Large gear of a toy drone's rotor drive. It turns the propeller's shaft and also passes the rotor's lift to a bearing. z is measured up from the arm's seam.

Requirements:

- Driven at 6.5 to 1 by a nylon pinion: 10 teeth, module 0.3, 20°, profile shift +0.4, teeth thinned by 0.02 mm, z -3.6 to -0.6. Centres are 11.25 mm apart and total backlash is 0.1 mm.
- It presses onto a 2.99 mm steel shaft from the shaft's upper end. The shaft's head, 4.4 mm across, supports it from below at z -3.
- Above it is a ball bearing with its lower face at z -0.5. The inner ring is 3.9 mm across, and the outer ring begins at 5.1 mm. Only the inner ring may be touched.
- 6.3 mN m and 0.56 N of lift, up to 5,200 rpm, no grease.
- As light as is practical; 200,000 a year.

Acetal is the usual partner for a nylon pinion without grease: it slides well and keeps its size in damp air. The ratio gives 65 teeth, and the standard centres ask for a shift of -0.4 to match the pinion's +0.4. Thinning the teeth by 0.08 mm gives the rest of the backlash.

The teeth are 2 mm wide. Allowing 15% for losses, their load is 6.3 N mm / 0.85 / 9.75 mm = 0.76 N, so there is little to carry. Inside the rim I leave only a 0.9 mm web with six 3.8 mm holes, which saves mass and keeps the thickness even for moulding.

The hub rises to z -0.5 and narrows to 4 mm there, so it presses on the bearing's inner ring and stays clear of the outer one. Its bore is 2.93 mm, 0.06 mm tight on the shaft, with a lead-in at the lower end. Lift pushes the gear up from the shaft's head, so the press fit need not carry it.

Teeth, hub and bore lie in one half of the mould and so run true to each other.

The part in CadQuery (millimetres):

```python
"""Main gear."""

from math import acos, cos, degrees, pi, radians, sin, tan
import cadquery as cq

THIN = 0.9
DECK = 0.5
MODULE = 0.3
GEAR_TEETH = 65
SHIFT = 0.4
BACKLASH = 0.08
GEAR_LOW = -3
GEAR_FACE = 2
SHAFT_D = 2.99


def polar(r, angle):
    return r * cos(radians(angle)), r * sin(radians(angle))


def teeth(plane, count, shift, thinner):
    """An involute spur gear's outline, 20 degrees, with a tooth on +x."""
    pitch = MODULE * count / 2
    base, tip, root = pitch * cos(radians(20)), pitch + MODULE * (1 + shift), pitch - MODULE * (1.4 - shift)
    middle = (root + tip) / 2

    def involute(angle):
        return tan(angle) - angle

    def half(r):
        thickness = MODULE * (pi / 2 + 2 * shift * tan(radians(20))) - thinner
        return degrees(thickness / (2 * pitch) + involute(radians(20)) - involute(acos(base / r)))

    outline = plane
    for k in range(count):
        angle = 360 * k / count
        foot = polar(root, angle - half(root))
        outline = outline.lineTo(*foot) if k else outline.moveTo(*foot)
        outline = (
            outline
            .threePointArc(polar(middle, angle - half(middle)), polar(tip, angle - half(tip)))
            .lineTo(*polar(tip, angle + half(tip)))
            .threePointArc(polar(middle, angle + half(middle)), polar(root, angle + half(root)))
        )
    return outline.close()


def make_main_gear():
    top = GEAR_LOW + GEAR_FACE
    bore_d = SHAFT_D - 0.06
    low = cq.Workplane("XY", origin=(0, 0, GEAR_LOW))

    gear = teeth(low, GEAR_TEETH, -SHIFT, BACKLASH).extrude(GEAR_FACE)
    recess = low.workplane(offset=THIN).circle(16.2 / 2).extrude(GEAR_FACE - THIN, taper=-3)
    hub = (
        cq.Workplane("XZ")
        .polyline([(0, GEAR_LOW), (2.8, GEAR_LOW), (2.7, top), (2, -DECK), (0, -DECK)])
        .close()
        .revolve(360, (0, 0), (0, 1))
    )
    windows = low.polarArray(5.5, 0, 360, 6).circle(3.8 / 2).extrude(GEAR_FACE)
    bore = low.circle(bore_d / 2).extrude(-GEAR_LOW)
    lead_in = low.circle(bore_d / 2 + 0.3 * tan(radians(30))).extrude(0.3, taper=30)

    return gear.cut(recess).union(hub).cut(windows).cut(bore).cut(lead_in)


result = make_main_gear()
```
